This part carries a plain-back chuck on a screwed lathe spindle. Measure everything forward from the spindle's flat shoulder, 70 mm across. The nose is plain, 44.45 mm across, to 12.7 mm, then threaded 1-3/4-8 UN right hand to 35 mm.

Customers will cut the chuck's seat on their own spindle with ordinary tools. Chucks are 125 to 152 mm across. The 125 has a recess 95 mm across, 4 deep, and three M8 screws from behind on a 108 mm circle.

The chuck side may lie up to 42 mm from the shoulder. Outside a 90 mm circle, leave the first 18 mm free. Bar of 28 mm passes through.

The worst cut is 2,000 N, 50 mm off the axis and 100 mm ahead of the part, forward only; margin 3 on yield. Mass limit 3 kg; stored dry. We need 3,000 a year, in small lots.

Since the customer makes the last cuts, the chuck side is a flat, undrilled face, and the material is soft C45. Small lots favour turning from bar.

The flange is 152 across for the largest chuck and 15 thick. A 3.5 spigot and 0.5 of truing leave 11 under the screws. The heaviest screw pull, 2,570 N at 13.5 outside the hub, bends it to about 57 MPa against a yield of 275. An 81 hub covers the shoulder and clears M8 cap heads by 7. At 37 long, the part hides the 35 nose with 2 to spare. The step keeps it near 2.6 kg.

In the bore, a 44.83 register clears the plain nose, because the thread flanks do the centring. An undercut behind it extends that room from 11 to 13 deep, so the 12.7 nose cannot stop the hub short of the shoulder. The thread runs through, bevelled at both ends, and passes the bar.

The part in CadQuery (millimetres):

```python
"""Back plate. Axis along z, chuck side on z = 0."""

from math import radians, tan
import cadquery as cq

FLANGE_D = 152
FLANGE_T = 15           # flat chuck side, with stock for the buyer's spigot
HUB_D = 81
LENGTH = 37             # chuck side to the face that seats on the spindle's shoulder
RIM_CHAMFER = 1         # on both edges
HUB_CHAMFER = 0.8
ROOT_R = 0.8
RUN_OUT_D = 83          # narrow ring at the hub's root, where the ground back of the flange ends
RUN_OUT_H = 0.15
REGISTER_D = 44.83
REGISTER_DEPTH = 11     # to the edge of the thread relief
MOUTH_CHAMFER = 0.6
CLEAR_DEPTH = 13        # at the register's diameter or more
RELIEF_ANGLE = 30       # to the axis, undercut behind the register's edge
RELIEF_R = 0.4          # at its bottom
BEVEL_ANGLE = 60        # to the axis, at both ends of the thread
PITCH = 25.4 / 8
THREAD_ANGLE = 60
MINOR_D = 41.3
ROOT_D = 44.6
ROOT_FLAT = 0.4
EXIT_D = 45             # mouth of the bevel on the chuck side, beyond the thread's root
THREAD_H = (ROOT_D - MINOR_D) / 2
ROOT_Z = FLANGE_T + RUN_OUT_H
REGISTER_Z = LENGTH - REGISTER_DEPTH
RELIEF_SLOPE, BEVEL_SLOPE = tan(radians(RELIEF_ANGLE)), tan(radians(BEVEL_ANGLE))
RELIEF_H = (CLEAR_DEPTH - REGISTER_DEPTH) / (1 / RELIEF_SLOPE + 1 / BEVEL_SLOPE)
RELIEF_D = REGISTER_D + 2 * RELIEF_H
RELIEF_Z = REGISTER_Z - RELIEF_H / RELIEF_SLOPE
ENTRY_Z = RELIEF_Z - (RELIEF_D - MINOR_D) / 2 / BEVEL_SLOPE  # the crests are full from here to EXIT_Z
EXIT_Z = (EXIT_D - MINOR_D) / 2 / BEVEL_SLOPE


def thread_groove():
    """One turn of the thread's groove, rising from z = 0."""
    depth = THREAD_H + 0.3
    mouth = ROOT_FLAT + 2 * depth * tan(radians(THREAD_ANGLE / 2))
    path = cq.Wire.makeHelix(PITCH, PITCH, ROOT_D / 2)
    return (
        cq.Workplane("XZ")
        .polyline([(ROOT_D / 2 - depth, -mouth / 2), (ROOT_D / 2, -ROOT_FLAT / 2),
                   (ROOT_D / 2, ROOT_FLAT / 2), (ROOT_D / 2 - depth, mouth / 2)])
        .close()
        .sweep(path, isFrenet=True)
    )


def corner(d, z):
    """Filter for the circular edge of diameter d at height z."""
    return lambda e: (e.geomType() == "CIRCLE" and abs(e.radius() - d / 2) < 1e-3
                      and abs(e.Center().z - z) < 1e-3)


groove = thread_groove()
plate = (
    cq.Workplane("XZ")
    .polyline([(EXIT_D / 2, 0), (FLANGE_D / 2, 0), (FLANGE_D / 2, FLANGE_T),
               (RUN_OUT_D / 2, FLANGE_T), (RUN_OUT_D / 2, ROOT_Z), (HUB_D / 2, ROOT_Z),
               (HUB_D / 2, LENGTH), (REGISTER_D / 2, LENGTH), (REGISTER_D / 2, REGISTER_Z),
               (RELIEF_D / 2, RELIEF_Z), (MINOR_D / 2, ENTRY_Z), (MINOR_D / 2, EXIT_Z)])
    .close()
    .revolve(360, (0, 0, 0), (0, 1, 0))
)
plate = plate.edges().filter(corner(FLANGE_D, 0)).chamfer(RIM_CHAMFER)
plate = plate.edges().filter(corner(FLANGE_D, FLANGE_T)).chamfer(RIM_CHAMFER)
plate = plate.edges().filter(corner(HUB_D, LENGTH)).chamfer(HUB_CHAMFER)
plate = plate.edges().filter(corner(REGISTER_D, LENGTH)).chamfer(MOUTH_CHAMFER)
plate = plate.edges().filter(corner(HUB_D, ROOT_Z)).fillet(ROOT_R)
plate = plate.edges().filter(corner(RELIEF_D, RELIEF_Z)).fillet(RELIEF_R)
for turn in range(-1, int(REGISTER_Z / PITCH) + 1):
    plate = plate.cut(groove.translate((0, 0, turn * PITCH)))

result = plate
```
